Rope, food and light wood are the work of this folding knife blade, made 20,000 times a year for wet use. Sizes are in mm from the pivot, blade shut, butt toward −x. It turns 180° on a 22.47 tube between washers 27.2 across, in a space that leaves 2.7 for its thickness. A 5 mm pin at radius 19, 227° from +x, stops it at both ends. A detent ball of 1.5 sits at radius 15.5, 120°. Open, a spring bar 1.2 thick wedges behind the tang along a line at 20° to +x, 4.2 past the pivot and 13.4 to 16.3 to the side, entering 0.9. A thumb stud is screwed on from behind at (−23.7, 10.5) with a flush M2 screw, head 4.4. Posts of 5 mm stand at (−93, −11) and (−71.6, −12.9), and the handle ends near x = −92.6 at the tip. The load is 150 N, 60 from the pivot, on edge or spine.

Strip of 420 stainless, 2.7 mm thick, is blanked, drilled soft, hardened and ground. It is cheap, resists water and reaches about 55 HRC.

The tip lies 90 mm from the pivot, about 2.5 mm inside the handle, and the edge clears the nearer post by 2.9 mm. The plain edge has 18 degrees a side. Four scallops near the heel, about 0.8 mm deep and ground from the front only, catch rope.

The tang is a ring of 16.2 mm radius with a 22.5 mm bore. Two round seats fit the stop pin, one for each end of travel. Behind the lock face the tang narrows to 13.6 mm, the washers' own radius, so the bar has room and the washers keep almost all their support. The lock face slopes 7 degrees, so the bar wedges and takes up play. The 1.2 mm detent hole lies 0.1 mm short of the ball, which pulls the shut blade against its pin.

CAD program (FreeCAD, mm):

```python
"""Blade."""

from math import asin, atan, cos, degrees, radians, sin, sqrt, tan

import FreeCAD as App
import Part
from FreeCAD import Vector


def polar(r, angle, about=Vector(0, 0, 0)):
    return about + Vector(r * cos(radians(angle)), r * sin(radians(angle)), 0)


scale_t = 2.9
pivot_d = 22.5
washer_t = 0.7
end_play = 0.06
stop_d = 5
stop_r = 19
stop_angle = 227
screw_hole = 2.2
head_d = 4.4
blade_t, swing = 2.7, 180
spine_arc, clip_point = [Vector(2, 16.8, 0), Vector(-18, 16.4, 0), Vector(-42, 14.3, 0)], 17
grind_centre, grind_r, grind_angle, grind_tilt = Vector(-75.5, 108, 0), 116.5, 4, (1.1, 1)  # the main bevel is a cone that leans back
grind_run, plunge_angle = 25, 26
edge_centre, edge_r, edge_angle, edge_end = Vector(-44, 88.8, 0), 100, 18, 283.7
scallop_count, scallop_start, scallop_step = 4, 272.5, 2.7  # serrations, in degrees about the edge's centre
scallop_r, scallop_z, scallop_angle = 1.6, -0.75, 30  # ground from the front
tang_r, neck_r, neck_end, horn_r, horn_angle = 16.2, 13.6, 10, 20, 53
heel_angle, kick, blank_r, horn_round = 285.5, Vector(-16.2, -13.5, 0), 0.5, 1
stud_at = Vector(-23.7, 10.5, 0)
liner_t = 1.2
slit_angle = 27
bar_angle = 20
bar_root = -38
lock_angle, ramp_angle, ramp_from = 95, 7, 13.2
engagement = 0.9  # with the fits centred; about 1.5 with their play taken up. Ramp, stop seat, stop hole and bar end are ground to +-0.01
ball_d = 1.5
ball_proud = 0.4
ball_r = 15.5
ball_angle = 120
detent_d, detent_draw = 1.2, 0.1  # the hole lies short of the ball, which so draws the tang against the stop pin
clip_t = 0.6
clip_plan = [(-89.5, 3.5, 2), (-73, 4.4, 20), (-58, 4.4, 20), (-37.5, 3, 2.5)]  # one side, from the middle line
clip_touch = -45.5
clip_flare = 25
gap = blade_t + 2 * washer_t + end_play
z_back = (clip_plan[-1][0] - clip_touch) * tan(radians(clip_flare)) + clip_t
z_rear = z_back + scale_t
stop_at = polar(stop_r, stop_angle)
stop_seats = [stop_at, polar(stop_r, stop_angle + swing)]
scallops = [polar(edge_r + scallop_r, scallop_start + i * scallop_step, edge_centre) for i in range(scallop_count)]
grind_z = blade_t / 2 - grind_run * tan(radians(grind_angle))
tang_gap = (gap - blade_t) / 2
detent_at = polar(ball_r, ball_angle - degrees(detent_draw / ball_r))
ball_z = z_rear + tang_gap - sqrt(ball_d**2 - (detent_d - 2 * detent_draw) ** 2) / 2  # on the rim of the detent hole
ball_l, bar_l = (polar(ball_r, a - slit_angle).x - bar_root for a in (ball_angle, lock_angle))
bar_rest = degrees(atan((ball_z + ball_d / 2 - ball_proud - z_rear) / ball_l))
bar_end = polar(tang_r, lock_angle - bar_angle).x
bar_locked = degrees(asin((tang_gap + engagement) / bar_l))
bar_in = bar_locked - bar_rest  # from the detent to the ramp
bar_lift = bar_l * tan(radians(bar_rest))
bar_retreat = bar_l * (1 - cos(radians(bar_in))) + (bar_lift + liner_t / 2) * sin(radians(bar_in))
ramp_foot = bar_retreat - bar_end - engagement * tan(radians(ramp_angle))  # from the pivot, at the tang's rear face
ramp_top = ramp_foot + blade_t * tan(radians(ramp_angle))
top, notch = blade_t / 2, bar_angle + 90 + swing
heel = polar(edge_r, heel_angle, edge_centre)
origin, x_axis, y_axis, z_axis = Vector(0, 0, 0), Vector(1, 0, 0), Vector(0, 1, 0), Vector(0, 0, 1)


def toward(start, target, distance):
    """The point at a distance from start on the way to target."""
    return start + (target - start).normalize() * distance


def arc(start, end, centre):
    """The shorter arc about centre."""
    middle = toward(centre, (start + end) * 0.5, (start - centre).Length)
    return Part.Arc(start, middle, end).toShape()


def blade_outline(stock=0):
    """The blade's profile, with stock on the stop seats and the lock face."""
    face = ramp_top + stock
    seat_r = stop_d / 2 - stock
    from_centre = spine_arc[-1] - edge_centre
    along = from_centre.dot(polar(-1, clip_point))
    reach = sqrt(along**2 + edge_r**2 - from_centre.dot(from_centre)) - along  # from the spine to the edge's circle
    tip = polar(-reach, clip_point, spine_arc[-1])
    horn = polar(horn_r, horn_angle)
    lock = [
        polar(u, notch, polar(v, notch + 90))
        for u, v in ((sqrt(tang_r**2 - face**2), face), (ramp_from, face), (ramp_from, sqrt(neck_r**2 - ramp_from**2)))
    ]

    # the spine runs on to the horn in a tangent arc
    spine = Part.Arc(spine_arc[2], spine_arc[1], spine_arc[0]).toShape()
    chord = horn - spine_arc[0]
    inward = toward(origin, spine.Curve.Center - spine_arc[0], 1)
    crest_r = chord.dot(chord) / (2 * chord.dot(inward))
    crest_centre = spine_arc[0] + inward * crest_r

    # the horn's round touches that arc and the stop seat
    r1, r2 = crest_r - horn_round, seat_r + horn_round
    across = stop_seats[1] - crest_centre
    d = across.Length
    across.normalize()
    a = (r1**2 - r2**2 + d**2) / (2 * d)
    round_centre = crest_centre + across * a + Vector(-across.y, across.x, 0) * sqrt(r1**2 - a**2)
    round_start = toward(crest_centre, round_centre, crest_r)
    round_end = toward(stop_seats[1], round_centre, seat_r)

    open_seat = polar(stop_r - seat_r, stop_angle + swing)
    closed_seat = polar(stop_r - seat_r, stop_angle)
    tang_end, neck_start = polar(tang_r, stop_angle), polar(neck_r, neck_end)
    kick_start = toward(stop_at, kick, seat_r)
    edges = [
        spine,
        arc(spine_arc[0], round_start, crest_centre),
        arc(round_start, round_end, round_centre),
        arc(round_end, open_seat, stop_seats[1]),
        *Part.makePolygon([open_seat, polar(tang_r, stop_angle + swing), neck_start]).Edges,
        arc(neck_start, lock[2], origin),
        *Part.makePolygon([lock[2], lock[1], lock[0]]).Edges,
        arc(lock[0], tang_end, origin),
        Part.makeLine(tang_end, closed_seat),
        arc(closed_seat, kick_start, stop_at),
        *Part.makePolygon([kick_start, kick, heel]).Edges,
        arc(heel, tip, edge_centre),
        Part.makeLine(tip, spine_arc[-1]),
    ]
    return Part.Face(Part.Wire(edges))


def wheel_cut(centre, r, z, angle, run):
    """What a wheel takes off above a cone about centre: it passes radius r at height z, and rises by angle over run."""
    rise = abs(run) * tan(radians(angle))
    points = [(r, z), (r + run, z + rise), (r + run, 2 * blade_t), (r, 2 * blade_t), (r, z)]
    profile = Part.Face(Part.makePolygon([Vector(x, 0, h) for x, h in points]))
    return profile.revolve(origin, z_axis, 360).translated(centre)


def beside(centre, angle):
    """The space about the blade on one side of an upright plane through centre."""
    box = Part.makeBox(2 * grind_r, 4 * grind_r, 3 * blade_t, Vector(0, -2 * grind_r, -1.5 * blade_t))
    return box.rotated(origin, z_axis, angle).translated(centre)


main = (
    wheel_cut(grind_centre, grind_r + grind_run, grind_z, grind_angle, -2 * grind_run)
    .rotated(origin, y_axis, -grind_tilt[1])
    .rotated(origin, x_axis, -grind_tilt[0])
    .common(beside(grind_centre, plunge_angle + 180))
)
edge = wheel_cut(edge_centre, edge_r + 1, -tan(radians(edge_angle)), edge_angle, -2 * blade_t).common(
    beside(edge_centre, edge_end - 90)
)

blade = blade_outline().translated(Vector(0, 0, -top)).extrude(Vector(0, 0, blade_t))
corners = [e for e in blade.Edges if min((e.CenterOfMass - p).Length for p in (heel, kick)) < 0.001]
blade = blade.makeFillet(blank_r, corners)
for cut in (main, edge):
    blade = blade.cut(cut).cut(cut.mirror(origin, z_axis))
for centre in scallops:
    rise = blade_t * tan(radians(scallop_angle))
    blade = blade.cut(Part.makeCone(scallop_r, scallop_r + blade_t, rise, centre + Vector(0, 0, scallop_z)))

# lock ramp
ramp_points = [(ramp_foot, -top), (0, -top), (0, top), (ramp_top, top), (ramp_foot, -top)]
ramp = (
    Part.Face(Part.makePolygon([Vector(ramp_from, y, z) for y, z in ramp_points]))
    .extrude(Vector(tang_r - ramp_from, 0, 0))
    .rotated(origin, z_axis, notch)
)
blade = blade.cut(ramp)

for centre, d in ((origin, pivot_d), (detent_at, detent_d), (stud_at, screw_hole)):
    blade = blade.cut(Part.makeCylinder(d / 2, 2 * blade_t, centre - Vector(0, 0, blade_t)))
blade = blade.cut(Part.makeCone(head_d / 2, 0, head_d / 2, stud_at - Vector(0, 0, top)))

result = blade.removeSplitter()
Part.show(result)
```
